The top cover of a robotic mower sheds rain and carries the controls, outdoors in sun and water jets; 10,000 a year. In mm from the ground under the rear axle (x rearward, z up), it takes 3.9 mm screws from below at (-279, ±168, 188), (-135, ±172, 184) and (28, ±126, 155), sensor towers at z 210 with screws at (-305, ±132) and (-224, ±132), wheel fins with 8 mm bosses at (-72, ±168) and (-51, ±168), z 180, and clears a 168 mm wide battery box behind x -21. Its console holds a 172x96 board at x -178, top at z 218.6, with display, keys and 32 mm knob at x -216, -174.5 and -104, two M3 rain electrodes 9 mm apart at x -303, and a 37x72 stop button at x -270.5 with 4 mm stroke, two magnets underneath and a 15.5 mm guide at x -274.

The cover lives in the sun, so it is ASA, injection moulded with 2.5 mm walls. Everything opens up or down, so the tool needs no slides, and the sprue's stub hides under the knob.

Water is the main problem at the stop button. Its well therefore has a floor that is closed over the board, with a sump 2 mm thick at the bottom through which the magnets act. The guide's seat is a boss that rises from the sump to the well's floor. Two 8 mm spouts drain the sump. They end at z 213, below the board and ahead of its front edge at x -264, so the water misses it.

The rain electrodes stand on the level floor of a niche. With 5.7 mm heads, 3.3 mm remain between them, which one drop can bridge.

The fins' bosses drop into sockets, which place them before their screws go in. Bosses under the console carry the board.

The model, in CadQuery:

```python
"""Upper cover."""

from math import acos, radians, sin, tan
import cadquery as cq

WALL, SKIN = 3.0, 2.5  # load-bearing mouldings; covers
DRAFT, RIB_DRAFT = tan(radians(1.0)), tan(radians(0.6))
BOSS_D, PILOT_D, CLEAR_D = 8.0, 3.1, 4.3  # for 3.9 thread-forming screws
SMALL_BOSS_D, SMALL_PILOT_D, SMALL_CLEAR_D = 6.2, 2.3, 3.2  # for 2.9 thread-forming screws
SPRUE_D = 4.2
COVER_SPRUE_X = -113.5
COVER_SPRUE_Z = 240
TOP_Z, CONSOLE_Z, DECK_TOP_Z, SEAT_Z, SHELF_Z = 259.5, 239, 220, 210, 172
SHOULDER = ((0, 104, TOP_Z), (0, 0.79, 1))  # planes are (point, outward normal)
RAMP_X, RAMP_Z, RAMP_SLOPE = -171, 228, 0.355
SEAT_KNEE_X = -199
COVER_PLAN = [(45.5, 193, 14), (-116, 193, 60), (-145, 204, 2.5), (-150, 193.5, 1), (-178, 194, 10), (-190, 178, 5), (-322, 178, 5), (-335, 150, 5)]
CONSOLE_PLANES = [((0, 0, CONSOLE_Z), (0, 0, 1)), ((0, 52, CONSOLE_Z), (0, 1, 0.6)), ((0, -52, CONSOLE_Z), (0, -1, 0.6)),
                  ((-120, 0, CONSOLE_Z), (0.31, 0, 1)), ((-75, 0, 225), (1, 0, 0.2)), ((-293, 0, CONSOLE_Z), (-0.5, 0, 1)), ((-315, 0, 228), (-1, 0, 0.04))]
DECK_TOP_PLANES = [((0, 0, DECK_TOP_Z), (0, 0, 1)), ((0, 87, DECK_TOP_Z), (0, 1, 1.04)), ((0, -87, DECK_TOP_Z), (0, -1, 1.04)),
                   ((-27, 0, DECK_TOP_Z), (1, 0, 0.62)), ((-165, 0, DECK_TOP_Z), (-1, 0, 0.1))]
KNOB_X = -104
KNOB_D = 32
KNOB_SEAT_Z = 236
FASCIA_X, FASCIA_W, FASCIA_SEAM = (-243, -124), 94, (1.0, 0.4)  # the seam round display and keys
LCD_X, LCD_SIZE, WINDOW_SIZE, WINDOW_T = -216, (28, 62), (34, 68), 1.0
KEYS = [(x, y) for x in (-182, -167) for y in (-22.5, -7.5, 7.5, 22.5)]
KEY_D = 8.6
STOP_X = -270.5
STOP_SIZE = (37, 72)
STOP_FLOOR_Z = 231
STOP_STEM_X = -274
STOP_SEAT_D = 15.5
STOP_FLANGE_D = 20
SUMP_X, SUMP_SIZE, SUMP_Z, SUMP_WALL = -272, (33, 44), 222.4, 2.0  # the well's closed bottom, through which the magnets act
STOP_DRAINS, DRAIN_D, SPOUT_Z = [(-283, -15.5), (-283, 15.5)], 8, 213
KNOB_SEAL, KNOB_SEAL_Z = (6, 10, 2), 231.8
RAIN_X, RAIN_PITCH, RAIN_Z, RAIN_NICHE = -303, 9, 232, (9, 18)  # one drop bridges the electrodes' heads
RAIN_SCREWS = [(RAIN_X, -RAIN_PITCH / 2), (RAIN_X, RAIN_PITCH / 2)]
COVER_SCREWS = [(-279, 168, 188), (-135, 172, 184), (28, 126, 155)]
TOWER_SCREWS, TOWER_HOLE = [(-305, 132), (-224, 132)], (-253, 66)
FIN_SCREWS, FIN_SEAT_Z = [(-72, 168), (-51, 168)], 180
BOARD_T = 1.6
PANEL_AT = (-178, 0, 217)
PANEL_HOLES = [(x, y) for x in (-63, -14, 55) for y in (-42, 42)]
SIDES = (-1, 1)  # left, right


def both(points):
    """Each point of the right side, and its twin on the left."""
    return [(p[0], side * p[1], *p[2:]) for p in points for side in SIDES]


def closed(half):
    """A symmetric outline from its right half, which runs from the tail to the nose."""
    return [*half, *[(p[0], -p[1], *p[2:]) for p in reversed(half)]]


def oblong(x, y, length, width, radius=0):
    """Corners of a rectangle about x, y."""
    return [(x + a * length / 2, y + b * width / 2, radius) for a, b in ((1, -1), (1, 1), (-1, 1), (-1, -1))]


def moved_in(corners, inset):
    """The corners (u, v, radius) of an outline whose sides lie further in, all alike or each by its own inset."""
    count, spots = len(corners), [cq.Vector(c[0], c[1]) for c in corners]
    sense = 1 if sum(a.cross(b).z for a, b in zip(spots, spots[1:] + spots[:1])) > 0 else -1
    insets = inset if isinstance(inset, list) else [inset] * count
    result = []
    for k, corner in enumerate(corners):
        before, after = (spots[k] - spots[k - 1]).normalized(), (spots[(k + 1) % count] - spots[k]).normalized()
        turn = sense * before.cross(after).z
        spot = spots[k] + (after * insets[k - 1] - before * insets[k]) * (1 / turn)
        shrink = (insets[k - 1] + insets[k]) / 2 * (1 if turn > 0 else -1)
        result.append((spot.x, spot.y, max(corner[2] - shrink, 0.5) if corner[2:] and corner[2] else 0))
    return result


def outline(corners, inset=0, height=0, plane="XY"):
    """A closed wire through corners (u, v, radius), drawn at a height over a plane."""
    corners = moved_in(corners, inset)
    spots, bends = [cq.Vector(c[0], c[1]) for c in corners], []
    for k, spot in enumerate(spots):
        back, ahead, radius = (spots[k - 1] - spot).normalized(), (spots[(k + 1) % len(spots)] - spot).normalized(), corners[k][2]
        half = acos(back.dot(ahead)) / 2
        bend = (spot + back * (radius / tan(half)), spot + (back + ahead).normalized() * (radius / sin(half) - radius), spot + ahead * (radius / tan(half)))
        bends.append([(p.x, p.y) for p in bend])
    wire = cq.Workplane(plane).workplane(offset=height).moveTo(*bends[-1][2])
    for corner, (start, middle, end) in zip(corners, bends):
        wire = wire.lineTo(*start)
        if corner[2]:
            wire = wire.threePointArc(middle, end)
    return wire.close()


def tapered(corners, *levels):
    """A drafted block on an outline; each level is (height, inset)."""
    return cq.Workplane(obj=cq.Solid.makeLoft([outline(corners, inset, height).val() for height, inset in levels], True))


def prism(corners, z0, z1, inset=0, plane="XY"):
    return outline(corners, inset, z0, plane).extrude(z1 - z0)


def pegs(points, z0, z1, d, draft=0.0):
    """Round posts or holes that are d across at z0, and grow toward z1 by their draft."""
    length, way = abs(z1 - z0), cq.Vector(0, 0, 1 if z1 > z0 else -1)
    if draft:
        post = cq.Solid.makeCone(d / 2, d / 2 + draft * length, length, cq.Vector(0, 0, 0), way)
    else:
        post = cq.Solid.makeCylinder(d / 2, length, cq.Vector(0, 0, 0), way)
    return cq.Workplane(obj=cq.Compound.makeCompound([post.moved(cq.Location(cq.Vector(x, y, z0))) for x, y in points]))


def pilots(points, mouth, end, d=PILOT_D):
    """The cored holes of thread-forming screws."""
    return pegs(points, mouth, end, d, -RIB_DRAFT)


def block(x0, x1, y0, y1, z0, z1):
    return cq.Workplane("XY", origin=(x0, y0, z0)).box(x1 - x0, y1 - y0, z1 - z0, centered=False)


def faceted(stock, planes, inset=0.0, radius=0.0):
    """What is left of the stock behind each plane (point, outward normal), with the new edges rounded."""
    for point, normal in planes:
        outside = cq.Workplane(cq.Plane(origin=point, normal=normal)).workplane(offset=-inset).rect(1000, 1000).extrude(500)
        stock = stock.cut(outside)
    return stock.edges("not <Z").fillet(radius) if radius else stock


def flipped(plane):
    (x, y, z), (a, b, c) = plane
    return (x, -y, z), (a, -b, c)


def ramp_x(z):
    return RAMP_X + (RAMP_Z - z) / RAMP_SLOPE


def cover_body(inset=0.0):
    """Seats for the towers, the ramp down to the rear shelf, the raised deck and the console."""
    side_view = [(-350, 150), (60, 150), (60, SHELF_Z), (ramp_x(SHELF_Z), SHELF_Z, 20), (RAMP_X, RAMP_Z), (SEAT_KNEE_X, SEAT_Z), (-350, SEAT_Z)]
    round_off = 1.0 if inset else 3.0
    base = prism(side_view, -230, 230, [-5 * inset, 0, inset, inset, inset, inset, 0], "XZ")
    return (
        faceted(base, [SHOULDER, flipped(SHOULDER)], inset)
        .union(faceted(block(-200, 30, -160, 160, 160, 240), DECK_TOP_PLANES, inset, round_off))
        .union(faceted(block(-340, -50, -90, 90, 200 - 3 * inset, 250), CONSOLE_PLANES, inset, round_off))
        .union(pegs([(KNOB_X, 0)], KNOB_SEAT_Z - inset, 215, KNOB_D - 2 * inset, 0.14))
        .cut(pegs([(KNOB_X, 0)], KNOB_SEAT_Z - inset, 245, KNOB_D + 1 + 2 * inset, 2 * DRAFT))
    )


def stop_well(grow=0.0):
    return tapered(oblong(STOP_X, 0, STOP_SIZE[0] + 1, STOP_SIZE[1] + 1, 6.5), (STOP_FLOOR_Z - grow, -grow), (CONSOLE_Z + 1, -grow - 0.2))


def stop_sump(grow=0.0):
    return tapered(oblong(SUMP_X, 0, *SUMP_SIZE, 5), (SUMP_Z - grow, -grow), (STOP_FLOOR_Z + 0.5 - grow, -grow - 0.2))


def rain_niche(grow=0.0):
    return tapered(oblong(RAIN_X, 0, *RAIN_NICHE, 2), (RAIN_Z - grow, -grow), (CONSOLE_Z, -grow - 0.2))


CHAMFER = 0.5

window_z, (seam_w, seam_h) = CONSOLE_Z - WINDOW_T, FASCIA_SEAM
fascia = oblong(sum(FASCIA_X) / 2, 0, FASCIA_X[1] - FASCIA_X[0], FASCIA_W, 3)
hollow = cover_body(1.0)
cover = (
    cover_body()
    .cut(cover_body(SKIN))
    .intersect(tapered(closed(COVER_PLAN), (165, -0.5), (245, 1.5)))
    .cut(tapered(oblong(50, 0, 143, 170, 4), (160, 0), (230, -1.5)))  # round the battery box
)

# The stop button's well is closed over the board; rain leaves by two spouts that end ahead of the board and below it
stem = [(STOP_STEM_X, 0)]
cover = (
    cover.union(hollow.intersect(stop_well(SKIN)))
    .union(stop_sump(SUMP_WALL))
    .union(pegs(STOP_DRAINS, SPOUT_Z, SUMP_Z - 1, DRAIN_D + 3.4, DRAFT))
    .cut(stop_well())
    .cut(stop_sump())
    .union(pegs(stem, STOP_FLOOR_Z, SUMP_Z - 1, STOP_FLANGE_D, DRAFT))
    .cut(pegs(stem, STOP_FLOOR_Z, SPOUT_Z, STOP_SEAT_D, -RIB_DRAFT))
    .cut(pegs(stem, STOP_FLOOR_Z - CHAMFER, STOP_FLOOR_Z, STOP_SEAT_D - 0.2, 1))
    .cut(pegs(STOP_DRAINS, SPOUT_Z, SUMP_Z, DRAIN_D, DRAFT))
)

# Display window, keys and knob
cover = (
    cover.cut(prism(fascia, CONSOLE_Z - seam_h, 245).cut(prism(fascia, CONSOLE_Z - seam_h, 245, seam_w)))
    .cut(prism(oblong(LCD_X, 0, *WINDOW_SIZE, 2), window_z, 245, -0.15))
    .cut(prism(oblong(LCD_X, 0, *LCD_SIZE, 1), 230, 245))
    .cut(pegs(KEYS, 230, 245, KEY_D + 0.6))
)

# Under the knob: the seat of its shaft's seal and the stub of the sprue
cover = (
    cover.union(pegs([(KNOB_X, 0)], KNOB_SEAL_Z - 1, KNOB_SEAT_Z - 1, KNOB_SEAL[1] + 4, DRAFT))
    .union(pegs([(COVER_SPRUE_X, 0)], COVER_SPRUE_Z, KNOB_SEAT_Z - 1, SPRUE_D, 2 * DRAFT))
)
for z, d in ((225, KNOB_SEAL[0] + 1), (KNOB_SEAL_Z, KNOB_SEAL[1]), (KNOB_SEAL_Z + KNOB_SEAL[2] + 0.4, KNOB_SEAL[1] + 1.5)):
    cover = cover.cut(pegs([(KNOB_X, 0)], z, 245, d))

# The rain electrodes stand on the level floor of a niche, which gathers drops and spills to the front
cover = (
    cover.union(hollow.intersect(rain_niche(SKIN)))
    .cut(rain_niche())
    .cut(pegs(RAIN_SCREWS, 225, 245, SMALL_CLEAR_D))
)

# Bosses for the display board and for the 3.9 screws from below
board, board_z = [(PANEL_AT[0] + x, y) for x, y in PANEL_HOLES], PANEL_AT[2] + BOARD_T
cover = (
    cover.union(pegs(board, board_z, CONSOLE_Z - 1.5, SMALL_BOSS_D, RIB_DRAFT))
    .cut(pilots(board, board_z, CONSOLE_Z - SKIN, SMALL_PILOT_D))
)
pilot_room = cover_body(SKIN - 0.5)
for x, y, z in both(COVER_SCREWS):
    cover = (
        cover.union(hollow.intersect(pegs([(x, y)], z, 240, BOSS_D, RIB_DRAFT)))
        .cut(pilot_room.intersect(pilots([(x, y)], z, 240)))
    )

# Sockets for the fins' bosses; holes for the towers' screws and leads
cover = (
    cover.union(hollow.intersect(pegs(both(FIN_SCREWS), FIN_SEAT_Z - WALL, 210, BOSS_D + 5, DRAFT)))
    .cut(pegs(both(FIN_SCREWS), FIN_SEAT_Z, 210, BOSS_D + 0.5, DRAFT))
    .cut(pegs(both(FIN_SCREWS + TOWER_SCREWS), 170, 215, CLEAR_D))
    .cut(pegs(both([TOWER_HOLE]), 205, 235, 14, 2 * DRAFT))
)

result = cover
```
